Where the winglet joins a search drone's wing, the two thin skins and the end of the wing's spar need a last rib, 100 a year for both sides. Measured aft from the leading edge and up from the chord plane, the chord is 174 mm there, a leading-edge strip about 11 mm deep ends 0.1 mm inboard of the rib, a carbon spar 10 mm across passes at 64.5 mm, 1 mm up, swept back 19 degrees, and the elevon's hinge, its front in line with 125 mm, ends 3 mm inboard of the rib; the skins' inner faces are 11.1 mm above and 5.4 mm below the chord plane at 35 mm, and 10.0 and 6.5 mm at the spar. The winglet's plug begins 2 mm outboard of the rib's middle plane, and in flight pulls sideways with about 3 N.

With 3 N from the winglet, this rib mainly keeps the skins in shape and ties them to the spar. Plywood of 3 mm is enough. Its outer face then lies 1.5 mm from the middle plane, 0.5 mm short of the winglet's plug.

The spar crosses at 19 degrees, so a round hole would bind. The opening is a slot 11.8 mm long and 10.15 mm high: 10.15 / cos 19° plus 3 x tan 19° for the rib's thickness. That lets a square laser cut take a slanting tube. About 3.6 mm of wood is left above the spar and 2.3 mm below it, so the spar could not be much thicker here.

The rib starts at 11.9 mm, in line with the back of the leading-edge strip, and stops at 124.5 mm, in line with the front of the hinge, as the ribs next inboard must. Strip and hinge both end short of this one, so it could run further each way, but 3 N does not call for it. Its rim leaves 0.15 mm for adhesive under both skins, allowing for the wing's taper across the rib's thickness. One window ahead of the spar saves about half a gram. The wood needs varnish against damp.

The part in CadQuery (millimetres):

```python
"""Tip rib. In the solid x runs aft, with the leading edge at x = 157.9, y runs up from the chord plane, and z = 0 is the rib's middle plane."""

import math
import cadquery as cq

PLY, GLUE = 3, 0.15  # ribs and bond line
SKIN = 0.95
INNER = SKIN + GLUE  # depth of whatever is bonded under the skin
STRIP_DEEP = (6.5, 9)
STRIP_UNDER, STRIP_BACK = INNER + 0.1, 0.4  # the outer wing's sharper nose sets it back
SEAM_X = 332
TIP_X = 918
LEAD_Y, TRAIL_Y = -170, 198
CHORD = TRAIL_Y - LEAD_Y
SWEEP = 30
EDGE = 1.2  # half of the trailing edge's thickness
OUTER_TRAIL = ((300, TRAIL_Y), (SEAM_X, TRAIL_Y), (420, 199), (500, 210), (600, 236), (700, 268), (TIP_X, 338), (950, 348))
AEROFOIL = ((0, 0, 0), (2, 9, 6), (6, 16, 9.5), (12, 22, 12), (20, 25, 13), (27, 25, 14),
            (40, 21, 15), (50, 16, 15), (62, 10, 14), (75, 4, 10), (87, 1.5, 5), (100, 0, 0))
RIB_X = (440, 548, 720, 810, 900)
SPAR_Y, SPAR_Z, SPAR_D = 64, 1, 10  # where it passes the first rib
HINGE = (597, 188, -1.4)
HINGE_SWEEP = 19
COVE = 5.2
RAIL_THICK = 3.5


def slopes(rows, column):
    rates = [(b[column] - a[column]) / (b[0] - a[0]) for a, b in zip(rows, rows[1:])]
    return [r[0] for r in rows], [rates[0], *(2 * p * q / (p + q) if p * q > 0 else 0 for p, q in zip(rates, rates[1:])), rates[-1]]


def curve(rows, at, column=1):
    """A fair curve through a column of a table, which never overshoots its rows."""
    places, rates = slopes(rows, column)
    k = min(max(sum(place <= at for place in places) - 1, 0), len(rows) - 2)
    step = places[k + 1] - places[k]
    t = min(max((at - places[k]) / step, 0), 1)
    return ((1 + 2 * t) * rows[k][column] + t * step * rates[k]) * (1 - t) ** 2 + ((3 - 2 * t) * rows[k + 1][column] + (t - 1) * step * rates[k + 1]) * t * t


ROUND_NOSED = tuple((math.sqrt(row[0] / 100), *row[1:]) for row in AEROFOIL)


def aerofoil(u, side, size=1.0):
    """Height of the section at the share u of its chord."""
    return size * curve(ROUND_NOSED, math.sqrt(u), 1 if side > 0 else 2) + EDGE * u


def edges_at(x):
    """Leading and trailing edge of the outer wing."""
    return LEAD_Y + (x - SEAM_X) * math.tan(math.radians(SWEEP)), curve(OUTER_TRAIL, x)


def height(x, y, side):
    """Distance of the upper or lower surface from the chord plane."""
    lead, trail = edges_at(x)
    u = min(max((y - lead) / (trail - lead), 0), 1)
    return aerofoil(u, side, (trail - lead) / CHORD)


def inside(x, y, side, depth=INNER):
    """The same for the surface that lies depth under the skin's outside."""
    lean_x, lean_y = (height(x + dx, y + dy, side) - height(x - dx, y - dy, side) for dx, dy in ((0.5, 0), (0, 0.5)))
    lean = max(math.hypot(lean_x, lean_y), 1e-9)
    turns = (math.atan(lean) * share for share in (0.9, 1, 1.1, 1.2, 1.35))
    return min(height(x - lean_x / lean * depth * math.sin(a), y - lean_y / lean * depth * math.sin(a), side) - depth * math.cos(a) for a in turns)


def contour(start, end, side, x, depth=INNER):
    """Points under the skin along a rib at x, clear of it on both faces."""
    count = max(round(abs(end - start) / 14), 8)
    shares = [k / count for k in range(count + 1)]
    places = [start + (end - start) * s * s * (2 - s) for s in shares]
    return [(v, side * min(inside(x + d, v, side, depth) for d in (-PLY / 2, PLY / 2))) for v in places]


def rib_outline(start, end, x):
    """The room between the shells."""
    lower = contour(start, end, -1, x)
    upper = contour(start, end, 1, x)
    return cq.Workplane("XY").spline(lower).lineTo(*upper[-1]).spline(upper[::-1]).close()


def rib_window(start, end, margin, x):
    places = (start, (start + end) / 2, end)
    corners = [(v, contour(v, v + 1, side, x, INNER + margin)[0][1]) for side in (-1, 1) for v in places[::-side]]
    return cq.Sketch().polygon([*corners, corners[0]]).vertices("<X or >X").fillet(2.5)


def strip_reach(x):
    """The strip's nose and its depth along y."""
    lead, trail = edges_at(x)
    slant = math.hypot(1, edges_at(x + 0.5)[0] - edges_at(x - 0.5)[0])
    return lead + (STRIP_UNDER + STRIP_BACK) * slant, slant * (STRIP_DEEP[0] + (STRIP_DEEP[1] - STRIP_DEEP[0]) * min((trail - lead) / CHORD, 1))


def rib_nose(x):
    return sum(strip_reach(x + PLY / 2)) + 0.3


def spar_y(x):
    return SPAR_Y + (x - RIB_X[0]) * math.tan(math.radians(HINGE_SWEEP))


number = 5

x, slant = RIB_X[number - 1], math.radians(HINGE_SWEEP)
lead = edges_at(x + PLY / 2)[0]
rail = HINGE[1] + (x - PLY / 2 - HINGE[0]) * math.tan(slant) - (COVE + RAIL_THICK + GLUE) / math.cos(slant)

window = (
    cq.Workplane("XY")
    .placeSketch(rib_window(lead + 22, spar_y(x) - 13, 4, x))
    .extrude(PLY, both=True)
)

result = (
    rib_outline(rib_nose(x), rail, x)
    .moveTo(spar_y(x), SPAR_Z)
    .slot2D((SPAR_D + 0.15) / math.cos(slant) + PLY * math.tan(slant), SPAR_D + 0.15)
    .extrude(PLY / 2, both=True)
    .cut(window)
)
```
